At each lower front corner of an undercounter refrigerator, a reinforcement lies buried in foam. It takes a levelling foot and, on the right, the door hinge's screws. One design serves both corners; 24,000 a year.

Datum: the inside corner where front sheet and floor sheet meet, in line with the middle hinge screw. x runs sideways, y rearward, z up.
- Three M5 screws from the front at x 0 and ±21, z 16.8, entering 7.4 mm.
- One M8 foot from below at y 13.4; x is −13 in the right corner and +13 in the left. Its shank can rise to z 21.
- Foot load 844 N: 172 kg, loaded, standing on two diagonal supports. The foam above, of 40 g a litre, and the front sheet have to take it; the piece is glued to the front and floor sheets before foaming.
- Hinge moment 26.4 N·m about the vertical, from a push on the fully open door.
- Room: x ±33, y up to 110, z up to 47 mm.

Screws come from the front and the foot from below, so the piece needs two tapped faces at right angles. A 62 mm length sawn from 80 × 40 × 8 mm S235 angle has both, without bending or welding.

- **Upright leg, 40 mm high.** The hinge moment pulls on an outer screw with about 26.4 N·m / 42 mm = 630 N. The M5 screws engage 7.4 mm, about nine turns.
- **Floor leg, 80 mm deep.** The M8 thread has 8 mm, a little over six turns. The leg spreads the foot's load over the foam: 844 / (62 × 80) = 0.17 MPa on average, and more near the foot. Foam alone would fail: with the foot so far forward, it would see 2 × 844 / (3 × 13.4 × 62) = 0.68 MPa at the front, and it crushes at about 0.2 MPa. So the glue to the front sheet has to carry the foot, at 844 / (62 × 40) = 0.34 MPa in shear, which is little for a structural adhesive. The foam then only keeps the leg from tipping, with 3 × 844 × 13.4 / (62 × 80²) = 0.09 MPa at the rear edge.
- **Clearance.** The foot's shank passes 1.4 mm behind the upright leg, so foot and hinge screws cannot meet. The rolled angle's root radius, about 7 mm and not drawn, reaches into the M8 holes, which are drilled and tapped right through it.
- **Both corners.** There are two M8 holes, at x ±13. Each corner uses one of them, which saves a left-hand version.

CAD program (FreeCAD, mm):

```python
"""Lower backing. Angle steel that takes the hinge screws and the foot, on either side"""

import FreeCAD as App
import Part
from FreeCAD import Vector

BOTTOM = 12
SHEET = 0.6
FLOOR_Z = BOTTOM + SHEET
FOOT_X = 249
FOOT_Y = 14
FOOT_M = 8
ANGLE = (80, 40)
ANGLE_T = 8
ANGLE_L = 62
LOWER_X, LOWER_Z, LOWER_PITCH = 262, 30, 21
LOWER_XS = [LOWER_X + k * LOWER_PITCH for k in (-1, 0, 1)]

tapped = True

corner = Vector(-ANGLE_L / 2, 0, 0)
part = Part.makeBox(ANGLE_L, ANGLE[0], ANGLE_T, corner)
part = part.fuse(Part.makeBox(ANGLE_L, ANGLE_T, ANGLE[1], corner)).removeSplitter()

if tapped:
    holes = [
        Part.makeCylinder(5 / 2, ANGLE_T, Vector(x - LOWER_X, 0, LOWER_Z - FLOOR_Z - SHEET), Vector(0, 1, 0))
        for x in LOWER_XS
    ]
    holes += [
        Part.makeCylinder(FOOT_M / 2, ANGLE_T, Vector(x, FOOT_Y - SHEET, 0))
        for x in (LOWER_X - FOOT_X, FOOT_X - LOWER_X)
    ]
    part = part.cut(holes)

result = part
Part.show(result)
```
